The fixed core of a linear actuator in a vacuum stage; 60 a year. Heights are from the foot pivot, distances from the actuator's axis.

- Foot pivot: two M8x0.75 studs, 7.5 mm long, with 9 mm pilots, pointing inward; their collars seat 21 mm out. The surrounding ring's window is 48 mm square.
- Drive: 26 mm across, inserted from below; its 26.47 mm flange fills heights 52.5 to 59.5, held by M3 from two sides.
- Nut: 20 mm across, with an 8 mm wide pad that reaches 12.5 mm out on the carrier's side, at 74.5 to 105.5, rising 102 mm. A 14 mm wide carrier leaves it on one side and must stop at 212.5.
- Two 9 mm rails, 58 to 218, ±55° from the carrier, beds 14.5 mm out, M3 every 20 mm.
- Screw bearing's cap on top, at 218: 19.27 mm spigot, eight M2 at radius 11.6 mm.
- Switch brackets: M3 at 104, 114, 196 and 206, on a flat 15 mm out.
- Terminal block: on the same flat, at 44 to 68, held by the flange's M3 there, with a 2.3 mm peg at 64.
- Force: 2.8 kN either way, rarely 10.5 kN.

Drive, nut and bearing share one axis, so I turn and drill the column from 7075 bar, then mill the sides. The body is 32 mm across.

Three bores step down from the foot: 26.5 mm for the drive, 21 mm for the nut, 19.3 mm for the bearing cap. The nut therefore goes in from below, and its pad runs into the slot, which starts at 53.5 mm, inside the drive's bore. A 16 mm slot gives the carrier 1 mm each side, and its upper end at 212.5 mm is the hard stop.

The hub is 42 mm across the pivot faces. That leaves 7.75 mm of wall for the 7.5 mm studs, and 3 mm to the ring at each side.

Each rail lies in a 9.03 mm groove, which sets it straight without a fixture. The thinnest section is at the flange's screws, where slot and grooves run over the drive's bore, about 155 mm²: 10500 / 155 = 68 MPa, bending not counted.

The part in CadQuery (millimetres):

```python
"""Column. Motor in its foot, thrust cap on its top, the screw between them, and two rails outside, each in a groove that sets it straight."""

import math
import cadquery as cq

STROKE = 100
FIT = 0.03
LEAD_IN = 0.4
METRIC = {
    2: (0.4, 2.4, 4.4, 3.8, 1.5),
    2.5: (0.45, 2.9, 6, 4.5, 2),
    3: (0.5, 3.4, 6, 5.5, 2.5),
    4: (0.7, 4.5, 8, 7, 3),
    5: (0.8, 5.5, 9, 8.5, 4),
    6: (1, 6.6, 11, 10, 5),
    8: (1.25, 9, 15, 13, 6),
}
WASHER_T = 1.5
COLLAR_T = 1.5
STUB_D = 8
STUB_MOUTH_D = 9
STUB_MOUTH = 2
GIMBAL_IN = 24
COLUMN_D = 32
COLUMN_FLAT = 15
COLUMN_FOOT_Z = -8
COLUMN_TOP_Z = 218
HUB_Z, HUB_W, HUB_STEP_X = 14, 17, 14
MOTOR_BORE = 26.5
MOTOR_Z = 52.5
FLANGE_T = 7
PASSAGE_D, PASSAGE_Z, DRILL_LIP = 21, 208, 20  # the nut's way, drilled from the foot
SLOT_W, SLOT_X, SLOT_Z, SLOT_R = 16, 5, (53.5, 212.5), 3.2
BEARING_ROOM_D = 19.3
THRUST_SCREW_R = 11.6
THRUST_THREAD = 6
FLANGE_SCREW_X, BRACKET_SCREW_X = -2.5, -3.5  # in the column's side flats
RAIL_ANGLE = 55
RAIL_W = 9
RAIL_Z = 138
RAIL_L = 160
RAIL_PITCH = 20
RAIL_HOLES, RAIL_END, RAIL_RUNOUT, RAIL_BED, RAIL_BED_R = 8, 12, 3.5, 14.5, 3.2
LOBE_Z = 84
SWITCH_INSET = 4
BRACKET_SCREWS = (16, 26)
PEG_D = 2.5
PEG_Z = 64


def sin(angle):
    return math.sin(math.radians(angle))


def cos(angle):
    return math.cos(math.radians(angle))


def tan(angle):
    return math.tan(math.radians(angle))


def polar(radius, angle):
    return radius * cos(angle), radius * sin(angle)


PIVOT_GAP = WASHER_T + COLLAR_T
HUB_X = GIMBAL_IN - PIVOT_GAP
PASSAGE_END_Z = PASSAGE_Z + (PASSAGE_D - BEARING_ROOM_D) / 2 * tan(DRILL_LIP)
SIDES = (-1, 1)
RAIL_SCREWS = [(0, RAIL_L / 2 - RAIL_END - k * RAIL_PITCH) for k in range(RAIL_HOLES)]
SWITCH_Z = (LOBE_Z + SWITCH_INSET, LOBE_Z + STROKE - SWITCH_INSET)
BRACKET_BOLTS = [(z + screw, BRACKET_SCREW_X) for z in SWITCH_Z for screw in BRACKET_SCREWS]


def rail_bed(side):
    """The bed of one rail: z square to the rail's bed, y up the column, x across the rail."""
    return cq.Workplane(
        cq.Plane(
            origin=(*polar(RAIL_BED, side * RAIL_ANGLE), RAIL_Z),
            xDir=(-side * sin(RAIL_ANGLE), cos(RAIL_ANGLE), 0),
            normal=(*polar(1, side * RAIL_ANGLE), 0),
        )
    )


def turned(*outline):
    """A solid of revolution about z from (diameter, z) corners."""
    return cq.Workplane("XZ").polyline([(d / 2, z) for d, z in outline]).close().revolve(360, (0, 0), (0, 1))


foot, top, floor = COLUMN_FOOT_Z, COLUMN_TOP_Z, MOTOR_Z + FLANGE_T

part = turned(
    (0, foot), (COLUMN_D, foot), (COLUMN_D, top), (BEARING_ROOM_D + 2 * LEAD_IN, top), (BEARING_ROOM_D, top - LEAD_IN),
    (BEARING_ROOM_D, PASSAGE_END_Z), (PASSAGE_D, PASSAGE_Z), (PASSAGE_D, floor), (0, floor),
)

# side flats
part = part.intersect(
    cq.Workplane("XY", origin=(0, 0, foot - 1)).rect(2 * COLUMN_D, 2 * COLUMN_FLAT).extrude(top - foot + 2)
)

# hub
hub = cq.Workplane("XY", origin=(0, 0, foot))
part = part.union(hub.rect(2 * HUB_X, HUB_W).extrude(HUB_Z - foot))
part = part.union(hub.rect(2 * HUB_STEP_X, 2 * COLUMN_FLAT).extrude(HUB_Z - foot))

# rail grooves
groove = (
    cq.Sketch()
    .push([(0, RAIL_RUNOUT)])
    .rect(RAIL_W + FIT, RAIL_L + 4 * RAIL_RUNOUT)
    .reset()
    .vertices()
    .fillet(RAIL_BED_R)
)
for side in SIDES:
    part = part.cut(rail_bed(side).placeSketch(groove).extrude(COLUMN_D))

# motor bore, with a lead-in
part = part.cut(
    turned(
        (0, foot), (MOTOR_BORE + 2 * LEAD_IN, foot), (MOTOR_BORE, foot + LEAD_IN), (MOTOR_BORE, floor), (0, floor),
    )
)

# slot in the back
part = part.cut(
    cq.Workplane("YZ", origin=(SLOT_X, 0, sum(SLOT_Z) / 2))
    .rect(SLOT_W, SLOT_Z[1] - SLOT_Z[0])
    .extrude(COLUMN_D)
    .edges("|X")
    .fillet(SLOT_R)
)

# M8x0.75, bored at the mouth for the trunnion's pilot
trunnion_hole = (
    cq.Workplane("XY")
    .polyline([
        (0, 0),
        (0, STUB_D / 2),
        (HUB_X - STUB_MOUTH, STUB_D / 2),
        (HUB_X - STUB_MOUTH, STUB_MOUTH_D / 2),
        (HUB_X - LEAD_IN, STUB_MOUTH_D / 2),
        (HUB_X, STUB_MOUTH_D / 2 + LEAD_IN),
        (HUB_X, 0),
    ])
    .close()
    .revolve(360, (0, 0), (1, 0))
)
part = part.cut(trunnion_hole).cut(trunnion_hole.mirror("YZ"))

# rail screws
for side in SIDES:
    part = part.copyWorkplane(rail_bed(side)).pushPoints(RAIL_SCREWS).hole(3, COLUMN_FLAT - 5)

# bracket screws, flange screws and peg, in the side flats: x up the column
flat = cq.Workplane("ZX", origin=(0, COLUMN_FLAT, 0))
part = part.copyWorkplane(flat).pushPoints(BRACKET_BOLTS).hole(3, COLUMN_FLAT - 5)
part = part.copyWorkplane(flat).pushPoints([(MOTOR_Z + FLANGE_T / 2, FLANGE_SCREW_X)]).hole(METRIC[3][1])
part = part.copyWorkplane(flat).pushPoints([(PEG_Z, FLANGE_SCREW_X)]).hole(PEG_D, COLUMN_FLAT - 5)

# blind threads for the thrust cap, with three pitches of core hole under them
pitch = METRIC[2][0]
cap = cq.Workplane("XY", origin=(0, 0, top))
for d, depth in ((2, THRUST_THREAD), (2 - pitch, THRUST_THREAD + 3 * pitch)):
    part = part.copyWorkplane(cap).polarArray(THRUST_SCREW_R, 22.5, 360, 8).hole(d, depth)

result = part
```
